On the left arm of an exoskeleton, a small upright drive turns the forearm about the wearer's upper arm through a linkage, 60° each way. Design the driven crank. From the drive's axis and downward-looking flange (8 mm pilot, six M2.5 on 16 mm, two 3 mm dowels on 17.5 mm), the coupler's pivot is 72 mm outward. Its sleeve has an M5 screw with nut and an 18 mm foot, 2 mm thick, whose underside lies 17.5 mm below the flange. A guide link's M4 screw stands 26.5 mm behind that pivot and 9 mm further out, its bearing clamped at the same level. The guide link pulls up to 343 N, and the drive gives 4.8 N m at peak. The elbow's torque also bends and twists the crank. A fixed shelf passes 1 mm above the flange face. A parallel crank turns 64 mm behind this one; its underside is 10 mm below the flange face, and near the rear end of the travel it passes over the guide link's screw. Ten a year, used dry.

Play or bending here shows up as a tilted elbow, so the crank is metal: 6061, milled from plate and black anodised.

The body is 10 mm deep and tapers from a 13 mm radius at the drive to 10.5 mm at the pivot. It is pocketed from above to a 1 mm floor, with 1.2 mm walls and diagonal ribs that stiffen it against twist. The 2.2 mm inside corners suit an end mill.

At the drive a 23 mm recess from below leaves 4 mm under the screw heads. At the pivot a boss reaches down to 17.5 mm. It has an 18 mm seat for the sleeve's foot and a pocket for the nut above, so the M5 screw clamps only metal.

The guide link's lug is part of the crank, 6.5 mm thick and tapped M4. Its 28 mm offset stands square to the guide link at mid-travel, so half that lever is still left at 60° either way.

CAD program (build123d, mm):

```python
"""Left front crank. The drive's axis is z, which points up, and the flange face lies at z = -177.5; x points back.
It is written for the right arm, with y outward, and mirrored for the left, where outward is -y."""

import math
from functools import cache
from build123d import *

RIGHT, LEFT = 1, -1
UP = (0, 0, 1)
DOWN = (0, 0, -1)
CUT = Mode.SUBTRACT
CLEAR = {2.5: 2.9, 3: 3.4, 4: 4.5, 5: 5.5}
SLIP = 0.05
METAL_PRESS = 0.02
MILLED_WALL, MILLED_FLOOR, MILLED_CORNER = 1.2, 1, 2.2  # round and under the pockets of the aluminium links
SMALL = dict(d=32, length=44, neck=2.5, flange=23, pilot=8, circle=16, thread=2.5, dowel=(3, 10), dowels=17.5, radial=7, socket=5, seams=(10, 21, 33, 40), grams=130, rated=2.4, peak=4.8, amps=1.5)
CRANK_L = 72
CRANK_R = 13
CRANK_TOP = -177.5
CRANK_UNDER = -187.5
CRANK_BOSS = -195
CRANK_RECESS = 23
CRANK_GRIP = 4
CRANK_RIBS = (8, 64, 3)
LUG, LUG_TOP, LUG_R = (26.5, 9), -188.5, 5.5
PIVOT_R = 10.5
SLEEVE_FOOT = (18, 2)
NUT_POCKET = 18
FRONT_NUT_DEPTH = 7


def polar(r, angle, centre=(0, 0)):
    return centre[0] + r * math.cos(math.radians(angle)), centre[1] + r * math.sin(math.radians(angle))


def ring(circle, count, first=0):
    return [polar(circle / 2, first + k * 360 / count) for k in range(count)]


def heading(p, q):
    return math.degrees(math.atan2(q[1] - p[1], q[0] - p[0]))


def beside(p, q, share, left=0):
    """The point at that share of the way from p to q, and so far to the left of it."""
    return polar(left, heading(p, q) + 90, polar(share * math.dist(p, q), heading(p, q), p))


def at_z(z):
    return Plane.XY.offset(z)


def on_z(z, points):
    return [(x, y, z) for x, y in points]


def disc(centre, r, mode=Mode.ADD):
    with Locations(centre):
        Circle(r, mode=mode)


def bar(p, r, q, s=None):
    """Two circles and the tangents between them."""
    s = r if s is None else s
    way, lean = heading(p, q), math.degrees(math.acos((r - s) / math.dist(p, q)))
    a, b, c, d = polar(r, way - lean, p), polar(s, way - lean, q), polar(s, way + lean, q), polar(r, way + lean, p)
    add(Face(Wire([Edge.make_line(a, b), Edge.make_three_point_arc(b, polar(s, way, q), c), Edge.make_line(c, d), Edge.make_three_point_arc(d, polar(-r, way, p), a)])))


def zigzag(line, start, end, count, width):
    """The corners of so many diagonal ribs, which cross line between start and end, measured along it."""
    shares = [(start + (end - start) * k / count) / line.length for k in range(count + 1)]
    return [tuple(line @ share + (line % share).cross(Vector(UP)) * width / 2 * (-1) ** k)[:2] for k, share in enumerate(shares)]


def ribbed(room, bosses, *ribs):
    """What a cutter takes out of room, between round bosses (centre, radius) and rows of diagonal ribs."""
    with BuildSketch(mode=Mode.PRIVATE) as cells_:
        add(room)
        for centre, r in bosses:
            disc(centre, r, CUT)
        for row in ribs:
            for p, q in zip(row, row[1:]):
                add(Location(beside(p, q, 0.5), heading(p, q)) * Face.make_rect(math.dist(p, q) + 4, MILLED_WALL), mode=CUT)
    roomy = [face for face in cells_.faces() if face.area > 40]
    return Sketch([Face(face.outer_wire().offset_2d(-MILLED_CORNER).offset_2d(MILLED_CORNER)) for face in roomy])


@cache
def turned(*profile):
    """A solid of revolution about z through (radius, z)."""
    return Solid.revolve(Face(Wire.make_polygon([(r, 0, z) for r, z in profile])), 360, Axis.Z)


def boss(points, way, d, height, mode=Mode.ADD):
    with Locations(*[Plane(p, z_dir=way) for p in points]):
        Cylinder(d / 2, height, align=(Align.CENTER, Align.CENTER, Align.MIN), mode=mode)


def bore(points, way, *steps, lead=0):
    """Stepped holes in a face that looks along way; each step is (diameter, depth from the face)."""
    profile, top = [(0, 0)], 0
    for d, depth in steps:
        profile += [(d / 2 + lead, 0), (d / 2, -lead)] if lead and not top else [(d / 2, top)]
        profile.append((d / 2, top := -depth))
    with Locations(*[Plane(p, z_dir=way) for p in points]):
        add(turned(*profile, (0, top)), mode=CUT)


def flange_dowels(module, first=0):
    return ring(module["dowels"], 2, first + 90)


def handed(part, side):
    return part if side == RIGHT else part.mirror(Plane.XZ)


CRANK_END = (0, CRANK_L)
CRANK_LUG = (LUG[0], CRANK_L + LUG[1])


def crank_outline(inset=0):
    with BuildSketch() as outline:
        bar((0, 0), CRANK_R - inset, CRANK_END, PIVOT_R - inset)
    return outline.sketch


def crank_lug():
    with BuildSketch() as outline:
        bar(CRANK_END, PIVOT_R, CRANK_LUG, LUG_R)
    return outline.sketch


def crank_pockets():
    return ribbed(crank_outline(MILLED_WALL), [((0, 0), CRANK_R), (CRANK_END, PIVOT_R)], zigzag(Edge.make_line((0, 0), CRANK_END), *CRANK_RIBS, CRANK_R + PIVOT_R))


def crank_body(nut_depth):
    extrude(at_z(CRANK_UNDER) * crank_outline(), amount=CRANK_TOP - CRANK_UNDER, dir=UP)
    boss(on_z(CRANK_UNDER, [CRANK_END]), DOWN, 2 * PIVOT_R, CRANK_UNDER - CRANK_BOSS)
    extrude(at_z(CRANK_TOP) * crank_pockets(), amount=CRANK_TOP - CRANK_UNDER - MILLED_FLOOR, dir=DOWN, mode=CUT)
    bore([(*CRANK_END, CRANK_TOP)], UP, (NUT_POCKET, nut_depth))


def sleeve_seat(point, face, way):
    """A recess for a pivot sleeve's foot. The pivot's screw clamps metal only, from its head to the nut."""
    bore([(*point, face)], way, (SLEEVE_FOOT[0] + SLIP, SLEEVE_FOOT[1]), (CLEAR[5], CRANK_TOP - CRANK_BOSS), lead=0.3)


@cache
def make_front_crank(side):
    """The guide link's screw clamps its bearing against the lug."""
    thick = CRANK_TOP - CRANK_UNDER
    with BuildPart() as crank:
        crank_body(FRONT_NUT_DEPTH)
        extrude(at_z(CRANK_BOSS) * crank_lug(), amount=LUG_TOP - CRANK_BOSS, dir=UP)
        extrude(at_z(LUG_TOP) * crank_lug().face().intersect(crank_outline().face()).face(), amount=CRANK_UNDER - LUG_TOP, dir=UP)
        bore([(0, 0, CRANK_UNDER)], DOWN, (CRANK_RECESS, thick - CRANK_GRIP))
        bore([(0, 0, CRANK_TOP)], UP, (SMALL["pilot"] + SLIP, thick), lead=0.3)
        bore(on_z(CRANK_TOP, ring(SMALL["circle"], 6)), UP, (CLEAR[2.5], thick))
        bore(on_z(CRANK_TOP, flange_dowels(SMALL)), UP, (SMALL["dowel"][0] - METAL_PRESS, thick))
        sleeve_seat(CRANK_END, CRANK_BOSS, DOWN)
        bore(on_z(CRANK_BOSS, [CRANK_LUG]), DOWN, (4, LUG_TOP - CRANK_BOSS))
    return handed(crank.part, side)


result = make_front_crank(LEFT)
```
